The left wall, seen from ahead of the nose, of a drone's fuselage (40 a year; mm, y aft from mid-body, z up from the ground) fits between a belly skin at z 167 and a hatch ledge at 266, which steps up to decks at 269 beyond y ±512; belly and decks curve together toward the nose at y −673 and the tail at 770. It takes 2.5 thick bulkheads by 20 wide tabs at y ±85 and ±487, z 190 and 238; wing tubes of 36 at (−605, 248) and (515, 246); bushes of 10 at (−498, 238) and (636, 241), and of 9 at (−470, 234) and (468, 245); and flush 42 × 14 × 3 connector flanges at (±560, 245), pitched 5.5° and 2.5° nose-up, which seat on 52 × 28 plates glued to the wall's inner face. At z 240 come sockets of 32 × 15 and 24 × 11 (screws 42 and 34 apart) at y −25 and −115, a 6 switch at 95 and air inlets at −365 and 275; a 5 port sits at (−230, 205). Each wing lifts 100 N here.

The wall must place two wings exactly and stay light. Birch plywood 3 mm thick matches the connector flanges, which then lie flush.

- Routing cuts the outline, every opening and the pockets with the inner face up, so all wing holes share one datum.
- Between bulkheads and fittings the wall is pocketed to 1.5 mm from inside. The outer face stays smooth, and full thickness remains round slots, bushes and the air port.
- A weak section is at the large socket, where a pocket and the opening lie one above the other. Even if nothing else helped, 100 N × 585 mm / 3,500 mm³ gives 17 MPa, which birch plywood carries.
- Tab slots are 2.7 mm wide for 2.5 mm bulkheads and have round ends beyond the tabs, so no corner needs filing. Bush and tube holes are 0.1 mm over size for glue.
- The air inlets are slots of 50 × 12 mm.

The model, in CadQuery:

```python
"""Left beam, drawn flat: x is the brief's y (aft) and y its z (up); z = 0 is the outer face and z = 3 the inner one."""

import math
import cadquery as cq

AXIS_Y, AXIS_Z = 560, 245  # tilt axes, ahead of and behind the middle
GLUE = 0.1
INCIDENCE, DECALAGE = 4, 3  # the wings' mean angle, and how much steeper the front one is than the rear; it trims at about 85 km/h
AXLE_AT, SPAR_AT = (114, 5), (69, 4)
LOCKS_AT = ((205, 3), (22, 1))  # of the front and the rear panels, both under the hatch
PINS_AT = ((176, 4), (190, 4))  # of the front and the rear panels, so that neither seats at the other's station
SPAR_D = 36
BUSH_D = 10
LOCK_BUSH_D = 9
PLUG = (24, 11, 34)
MAIN_PLUG = (32, 15, 42)
DECK, KEEL, SHELL, BEAM, PLATE = 270, 166, 0.8, 3, 2.5
NOSE = ((-674, 246), (-672, 253), (-660, 262), (-640, 267), (-610, 269.5), (-575, DECK))
TAIL = ((530, DECK), (600, 266), (690, 247), (775, 216.5))
CHIN = (NOSE[0], (-671, 237), (-655, 222), (-620, 200), (-560, 175.5), (-525, 168), (-490, KEEL))
RUMP = ((490, KEEL), (600, 173), (700, 193), (775, 214))
HATCH_Y, LEDGE, JOGGLE, JOGGLE_R = 510, 2.8, 14, 14  # the decks step down to carry the hatch
BAY_Y = 85
END_Y = 487
TAB = 20
SIDE_TABS = (190, 238)
BEAM_POCKETS = ((174, 226, ((-436, -240), (-220, -93), (-77, 77), (93, 436))), (232, 257, ((-330, -145), (110, 240), (310, 436))), (184, 220, ((-565, -497), (497, 645))))
STATIC_AT = (-230, 205)
STATIC_D = 5
SIDE_Z, SWITCH_Y, MAIN_PLUG_Y, CHARGE_Y, SCOOP_Y = 240, 95, -25, -115, (-365, 275)
M3 = 3.4

# the joggle runs 6 along the deck
JOGGLE = 6


def incidence(y):
    return INCIDENCE - math.copysign(DECALAGE / 2, y)


def wing_place(x, y):
    """The wing's own frame at that station."""
    return cq.Location((x, y, AXIS_Z), (1, 0, 0), -incidence(y)) * cq.Location((0, -AXLE_AT[0], -AXLE_AT[1]))


def on_root(at, y):
    """Where a point of the wing section lies on the fuselage side, as (y, z)."""
    return (wing_place(0, y) * cq.Location((0, *at))).toTuple()[0][1:]


def fair(points, first, last, depth=0.0, upto=1.0):
    """A fair line through points, or one so deep to the right of it."""
    line = cq.Edge.makeSpline([cq.Vector(*p) for p in points], [cq.Vector(*first).normalized(), cq.Vector(*last).normalized()], scale=False)
    if not depth:
        return line
    spots = [upto * (k / 24) ** 1.6 for k in range(25)]
    ways = [line.tangentAt(t) for t in spots]
    return cq.Edge.makeSpline([line.positionAt(t) + cq.Vector(w.y, -w.x, 0) * depth for t, w in zip(spots, ways)], [ways[0], ways[-1]], scale=False)


def side_profile(depth):
    """The room between the skins, its joggles still sharp."""
    nose, tail = fair(NOSE, (0, 1), (1, 0), depth), fair(TAIL, (1, 0), (1, -0.4), depth, 0.98)
    chin, rump = fair(CHIN, (0, -1), (1, 0), -depth), fair(RUMP, (1, 0), (1, 0.3), -depth, 0.98)
    foot = HATCH_Y + 2 + depth * LEDGE / JOGGLE / 2
    deck = cq.Wire.makePolygon([
        nose.endPoint(),
        cq.Vector(-foot - JOGGLE, DECK - depth, 0),
        cq.Vector(-foot, DECK - LEDGE - depth, 0),
        cq.Vector(foot, DECK - LEDGE - depth, 0),
        cq.Vector(foot + JOGGLE, DECK - depth, 0),
        tail.startPoint(),
    ])
    stern = cq.Edge.makeLine(tail.endPoint(), rump.endPoint())
    keel = cq.Edge.makeLine(rump.startPoint(), chin.endPoint())
    outline = cq.Wire.assembleEdges([nose, *deck.Edges(), tail, stern, rump, keel, chin])
    return cq.Face.makeFromWires(outline).clean()


def flange_size(size):
    return size[2] + 8, size[1] + 3


def rounded_block(length, width, radius):
    return cq.Workplane().box(length, width, BEAM, centered=(True, True, False)).edges("|Z").fillet(radius)


beam = cq.Workplane(obj=cq.Solid.extrudeLinear(side_profile(SHELL + GLUE), cq.Vector(0, 0, BEAM)))
beam = (
    beam.edges("|Z")
    .filter(lambda e: HATCH_Y < abs(e.Center().x) < HATCH_Y + JOGGLE + 3 and e.Center().y > DECK - 10)
    .fillet(JOGGLE_R)
)

beam = (
    beam.pushPoints([(y, z) for y in (-END_Y, -BAY_Y, BAY_Y, END_Y) for z in SIDE_TABS])
    .slot2D(TAB + PLATE + 2 * GLUE, PLATE + 2 * GLUE, 90)
    .cutBlind(BEAM)
)
for (front, rear), d in (((SPAR_AT, SPAR_AT), SPAR_D), (LOCKS_AT, LOCK_BUSH_D), (PINS_AT, BUSH_D)):
    beam = beam.pushPoints([on_root(front, -AXIS_Y), on_root(rear, AXIS_Y)]).circle((d + GLUE) / 2).cutBlind(BEAM)
for y in (-AXIS_Y, AXIS_Y):
    flange = rounded_block(*(v + 0.4 for v in flange_size(PLUG)), 3)
    beam = beam.cut(flange.rotate((0, 0, 0), (0, 0, 1), -incidence(y)).translate((*on_root(AXLE_AT, y), 0)))
beam = beam.pushPoints([(y, SIDE_Z) for y in SCOOP_Y]).slot2D(50, 12).cutBlind(BEAM)  # cooling air
beam = beam.pushPoints([STATIC_AT]).circle((STATIC_D + GLUE) / 2).cutBlind(BEAM)

for y, size in ((MAIN_PLUG_Y, MAIN_PLUG), (CHARGE_Y, PLUG)):
    beam = beam.cut(rounded_block(size[0] + 0.4, size[1] + 0.4, 3).translate((y, SIDE_Z, 0)))
    beam = beam.pushPoints([(y - size[2] / 2, SIDE_Z), (y + size[2] / 2, SIDE_Z)]).circle(M3 / 2).cutBlind(BEAM)
beam = beam.pushPoints([(SWITCH_Y, SIDE_Z)]).circle(6.2 / 2).cutBlind(BEAM)

for sill, lintel, spans in BEAM_POCKETS:
    for start, end in spans:
        pocket = rounded_block(end - start, lintel - sill, 8)
        beam = beam.cut(pocket.translate(((start + end) / 2, (sill + lintel) / 2, BEAM / 2)))

result = beam
```
